The rear right leg of a vibration isolation table, 150 a year, must be able to carry, like the front legs, 1.94 kN from a 156 mm square cap plate to a base plate, round an isolator 146 mm across that is lowered in from above. Counting from the leg's lower edge, the cap plate sits at 654 mm, and tie bars end on the two inner faces, each on two M10 bolts 44 mm apart, centred 32 mm from the leg's axis toward the inner corner at 248 and 558 mm. Each inner face needs a recess 12 mm wide and 16 mm deep, up to 509 mm, for an air tube or a mains cord; a 12 mm air boss passes the front face at 468 mm, 24 mm toward the corner, and a socket wrench must reach the levelling foot, 34 mm from the axis both ways, whose top stands at 98 mm or lower.

Square steel tube of 156 x 3 mm, 654 mm long, meets the cap plate and the bars and leaves 150 mm inside, 2 mm on each side of the isolator. Stock tube comes in 150 and 160 mm but not in 156, so this one is folded from 3 mm sheet as two channels and welded along both seams from outside.

The wall is thinner than the recesses are deep, so each starts as a 12 mm slot, open at the bottom, with a channel welded behind it. The slots lie 4 mm beyond the axis, away from the inner corner. That leaves 22 mm of wall beside the wrench notch.

The notch takes 54 mm of both faces at the corner and is 48 mm high. It starts at 98 mm, where the foot's top ends, so a socket can be set over the foot from above. About 1410 mm² of wall remains there: 1940/1410 = 1.4 MPa on average. The foot pushes up 69 mm from the centroid of this section, measured along the diagonal. That bends it with 1940 x 0.069 = 134 N m, and over a section modulus of 38 000 mm³ adds 3.5 MPa at the notch's edge. The peak of about 5 MPa is far below the 235 MPa at which mild steel yields.

Three millimetres hold only two turns of an M10 thread. Each bar seat therefore has two 11 mm clearance holes, and between them a 10 mm hole to plug weld a nut plate inside.

CAD program (CadQuery, mm):

```python
"""Grooved leg shell. A groove on each side of its inner corner takes the user's air line and mains cord down to the floor. Here z counts from the floor, 6 mm below the leg's lower edge; the inner corner lies at +x, +y, and +y is the front face."""

import cadquery as cq

CLEAR = {3: 3.4, 4: 4.5, 5: 5.5, 6: 6.6, 8: 9, 10: 11}  # clearance holes by thread
CUT_PLAY = 0.5  # across a fit that has a laser-cut or folded side
LEG = 156
LEG_BOTTOM = 6
LEG_TOP = 666
SHEET = 3
FACE = LEG / 2
INSIDE = FACE - SHEET
GROOVE_W = 12
GROOVE_AT = -4
GROOVE_TOP = 515
NOTCH_W, NOTCH_H, NOTCH_Z, NOTCH_R = 54, 48, 104, 4
POST_HOLE_D, POST_HOLE_AT, POST_HOLE_Z = 9, 32, 167
SIDE_HOLE_D, SIDE_HOLE_AT, SIDE_HOLE_Z = 7, -60, 114
AIR_AT = 24
AIR_Z = 474
AIR_BOSS_D = 12
SUPPORT_T = 6
SHELL_TOP = LEG_TOP - SUPPORT_T
PLUG_WELD_D = 10
BAR_H = 98
BAR_BOTTOM = 205
BAR_GAP = 212
BAR_BACK = 4
BAR_ZS = [BAR_BOTTOM + BAR_H / 2, BAR_BOTTOM + 1.5 * BAR_H + BAR_GAP]
BAR_BOLT_AT, BAR_BOLT_PITCH = 28, 44

POST_FACES = {
    "x": cq.Plane(origin=(FACE, 0, 0), xDir=(0, 1, 0), normal=(1, 0, 0)),
    "y": cq.Plane(origin=(0, FACE, 0), xDir=(-1, 0, 0), normal=(0, 1, 0)),
}


def on_post(face, along, z):
    """A workplane on the leg's face +x or +y, so far from its axis toward the inner corner."""
    return cq.Workplane(POST_FACES[face]).center(along if face == "x" else -along, z)


BAR_FACES = "xy"  # the faces of the leg that take tie bars


def leg_holes(bar_faces):
    """Diameters and places of the holes in a leg."""
    side = cq.Plane(origin=(-FACE, SIDE_HOLE_AT, SIDE_HOLE_Z), xDir=(0, 1, 0), normal=(-1, 0, 0))
    holes = [
        (SIDE_HOLE_D, cq.Workplane(side)),
        (POST_HOLE_D, on_post("x", POST_HOLE_AT, POST_HOLE_Z)),
        (AIR_BOSS_D + CUT_PLAY, on_post("y", AIR_AT, AIR_Z)),
    ]
    for face in bar_faces:
        for z in BAR_ZS:
            along = BAR_BACK + BAR_BOLT_AT
            holes.append((PLUG_WELD_D, on_post(face, along, z)))
            for s in (-1, 1):
                holes.append((CLEAR[10], on_post(face, along, z + s * BAR_BOLT_PITCH / 2)))  # behind the bars' ends
    return holes


def leg_shell(bar_faces):
    """Cold-formed square tube. Its inner corner takes the tie bars, and a notch there lets a wrench reach the foot."""
    height = SHELL_TOP - LEG_BOTTOM
    base = cq.Workplane("XY", origin=(0, 0, LEG_BOTTOM))
    bore = base.box(2 * INSIDE, 2 * INSIDE, height, centered=(True, True, False)).edges("|Z").fillet(SHEET)
    shell = base.box(LEG, LEG, height, centered=(True, True, False)).edges("|Z").fillet(2 * SHEET).cut(bore)

    notch = cq.Sketch().rect(2 * NOTCH_W, NOTCH_H).vertices().fillet(NOTCH_R)
    for face in POST_FACES:
        shell = shell.cut(on_post(face, FACE, NOTCH_Z + NOTCH_H / 2).placeSketch(notch).extrude(-2 * SHEET))
    for d, place in leg_holes(bar_faces):
        shell = shell.cut(place.circle(d / 2).extrude(-SHEET))
    return shell


shell = leg_shell(BAR_FACES)
groove = cq.Sketch().rect(GROOVE_W, 2 * (GROOVE_TOP - LEG_BOTTOM)).vertices().fillet(NOTCH_R)
for face in POST_FACES:
    shell = shell.cut(on_post(face, GROOVE_AT, LEG_BOTTOM).placeSketch(groove).extrude(-SHEET))

result = shell
```
